We need a pin that ties two steel arm plates into one stiff arm. The plates are 2.8 mm thick with 5 mm holes, and their inner faces must stay 24 mm apart. Three pins go in each arm and two arms in each hand rivet setter, so 60,000 a year.

Between the plates, the same pin has to serve three places, all with 6 mm holes that turn on it:

- the arm's pivot, in an aluminium lug 23.6 mm high, which takes 3.9 kN;
- a hard bush, 23.8 mm long, with 3.5 kN;
- the lattice's links, near the middle of the gap, with 1.6 kN.

The plates must not turn or rock on the pins. The arms are never taken apart. Grease or oil, dust and some damp.

Two shoulders, 24 mm apart, set the gap between the plates by themselves. A 4.9 mm end passes through each plate and is spun over to a head 7.5 mm across and 1.8 high. That clamps the plate on the shoulder and makes the arm rigid, while lug, bush and links keep their end play.

Between the shoulders the pin is 5.85 mm, a running fit in the 6 mm holes. On the lug it presses with 3900 / (5.85 x 23.6) = 28 MPa, low enough for greased aluminium. Each end carries half of that load in shear: 1950 / 18.9 = 103 MPa.

The links are the hard case, since they load the pin near its middle. I estimate about 400 MPa in bending there, against some 450 at yield, so this place needs a load test.

The pin is cold formed from 23MnB4 and zinc plated. It stays unhardened, because both ends must still be spun.

The part in CadQuery (millimetres):

```python
"""Long rivet. As set: both ends are spun over, and clamp the arm plates on its two shoulders."""

import cadquery as cq

HEAD_D, HEAD_H, HEAD_R = 7.5, 1.8, 1
RIVET_D = 5.85
TENON_D = 4.9
ARM_T = 2.8
ARM_GAP = 24

head = (
    cq.Workplane("XY")
    .workplane(offset=ARM_GAP / 2 + ARM_T)
    .circle(HEAD_D / 2)
    .extrude(HEAD_H)
    .faces(">Z")
    .edges()
    .fillet(HEAD_R)
)

rivet = (
    cq.Workplane("XY")
    .cylinder(ARM_GAP, RIVET_D / 2)
    .union(cq.Workplane("XY").cylinder(ARM_GAP + 2 * ARM_T, TENON_D / 2))
    .union(head)
    .union(head.mirror("XY"))
)

result = rivet
```
